- Needed: 30,000 a year, for the roof of an outdoor robot. The part holds a satellite antenna and keeps it dry together with a domed cap.
- Datum: centre of the flat floor of a round recess, 140.6 mm in diameter; angles run counterclockwise from the robot's right.
- The floor has three 4 mm holes on a 56 mm radius at 90°, 210° and 330°, and a 20 mm cable hole 35 mm right and 42 mm ahead of the centre. All are reached from below.
- Antenna: 90 mm across, 24 mm high, with four M3 threads underneath on a 30 mm radius at 45° and every 90° on; its cable is 3 mm thick, and the far end carries a moulded-on M12 plug about 15 mm across.
- Cap: its rim lies 23 mm above the floor. A bore of 139.3 mm just inside the rim is meant for a seal. Three pillars with holes for 3.5 mm screws end 11 mm above the floor, on a 58 mm radius at 30°, 150° and 270°.
- No screw may show from above. Rain, hose, sun.

Every screw comes from below, so the cap needs no hole. That makes the base a cup with three sets of bosses in its 2.5 mm floor. Three take the screws that hold it to the roof. Three more, with 8 mm wells, let the cap's screws pass up from underneath. Four low ones carry the antenna 5.1 mm above the underside, which leaves room for its screw heads.

The rim steps in to a spigot 136 mm in diameter. A 2 mm O-ring on it has about 1.65 mm of room inside the cap's bore, a squeeze of about 18 %. The cable leaves through a 10 mm hole with a 3 mm thick edge, which suits a standard grommet. The cable's plug doesn't pass that hole. So the cable goes in from below, other end first, with a connector for the antenna that passes 10 mm, and the grommet must be a slit one.

Water gets under the cup, and seven screw holes lead from there into the dry room: three for the cap and four for the antenna. The holes are 0.5 and 0.4 mm wider than their screws, and a bare head on moulded plastic doesn't keep water out. So each of these screws gets a ring of neutral-cure silicone under its head, and is driven home while the silicone is wet. The antenna's wells are 2.6 mm deep for heads of 2.4 mm, so sealing washers have no room there. Whoever takes one of these screws out must clean its seat and lay a new ring.

ASA stands the sun and doesn't screen the signal. The cup is injection moulded and widens slightly up to the ledge, where the mould parts.

The model, in CadQuery:

```python
"""Antenna base."""

import math
import cadquery as cq

FINE = 0.6
WALL = 3.0
PILOT = {2.2: 1.8, 2.9: 2.4, 3.5: 2.9, 4.2: 3.5}  # mouths of the cored holes for thread-forming screws
CLEAR = {2.2: 2.6, 2.9: 3.3, 3.5: 4.0, 4.2: 4.8, 3: 3.4, 4: 4.5, 5: 5.5}
BOSS = {2.2: 5.0, 2.9: 6.2, 3.5: 7.4, 4.2: 8.6}
GROMMET_HOLE = 10
BAY_Z = 226  # floor of the recess, above the ground
ANTENNA_Y = -120
ANTENNA_D = 140
CAP_Z = 249
ANTENNA_SCREWS, CAP_SCREWS = (3, 56, 90), (3, 58, 30)  # count, radius, first angle
ANTENNA_LEAD = (35, -78)


def tan(degrees):
    return math.tan(math.radians(degrees))


def polar(radius, degrees):
    return radius * math.cos(math.radians(degrees)), radius * math.sin(math.radians(degrees))


def circle_of(count, radius, start=0):
    return [polar(radius, start + 360 * k / count) for k in range(count)]


def bosses(points, d, tip, root, draft=FINE):
    """Bosses of diameter d at their tips, which widen toward their roots."""
    high = tip - root
    boss = cq.Solid.makeCone(d / 2 + high * tan(draft), d / 2, high, cq.Vector(0, 0, root))
    return cq.Workplane("XY").pushPoints(points).eachpoint(lambda loc: boss.moved(loc))


def holes(points, d, mouth, floor, draft=0):
    """Rounds of diameter d at the mouth that narrow by the draft toward the floor."""
    high = floor - mouth
    if not draft:
        return cq.Workplane("XY", origin=(0, 0, mouth)).pushPoints(points).circle(d / 2).extrude(high)
    hole = cq.Solid.makeCone(d / 2, d / 2 - high * tan(draft), high, cq.Vector(0, 0, mouth))
    return cq.Workplane("XY").pushPoints(points).eachpoint(lambda loc: hole.moved(loc))


PATCH_SCREWS, PATCH_Z, SEAL_R = circle_of(4, 30, 45), 5.1, 69

r, high, lead = ANTENNA_D / 2, CAP_Z - BAY_Z, (ANTENNA_LEAD[0], ANTENNA_LEAD[1] - ANTENNA_Y)

# the tray, with its inner and outer bottom corners rounded
base = (
    cq.Workplane("XZ")
    .polyline([
        (0, 0),
        (r - 0.1, 0),
        (r + 0.15, high + 1),
        (SEAL_R - 1, high + 1),
        (SEAL_R - 1.05, high + 4.5),
        (r - 3.4, high + 4.5),
        (r - 3.65, 2.5),
        (0, 2.5),
    ])
    .close()
    .revolve(360, (0, 0, 0), (0, 1, 0))
    .edges(cq.selectors.RadiusNthSelector(0))
    .fillet(1)
    .edges("<Z")
    .fillet(1)
)

base = (
    base
    .union(bosses(circle_of(*ANTENNA_SCREWS), BOSS[3.5], 13, 2))
    .cut(holes(circle_of(*ANTENNA_SCREWS), PILOT[3.5], 0, 11.5, FINE))
    .union(bosses(circle_of(*CAP_SCREWS), 11.5, 11, 2))
    .cut(holes(circle_of(*CAP_SCREWS), 8, 0, 8.5, FINE))
    .cut(holes(circle_of(*CAP_SCREWS), CLEAR[3.5], 8, 12))
    .union(bosses([lead], 15, WALL, 2))
    .cut(holes([lead], GROMMET_HOLE, 0, WALL))
    .union(bosses(PATCH_SCREWS, 11, PATCH_Z, 2, 5))
    .cut(holes(PATCH_SCREWS, 7.4, 0, PATCH_Z - 2.5, 3))
    .cut(holes(PATCH_SCREWS, CLEAR[3], 0, PATCH_Z))  # silicone under the screws' heads seals these holes and the cap's
)

result = base
```
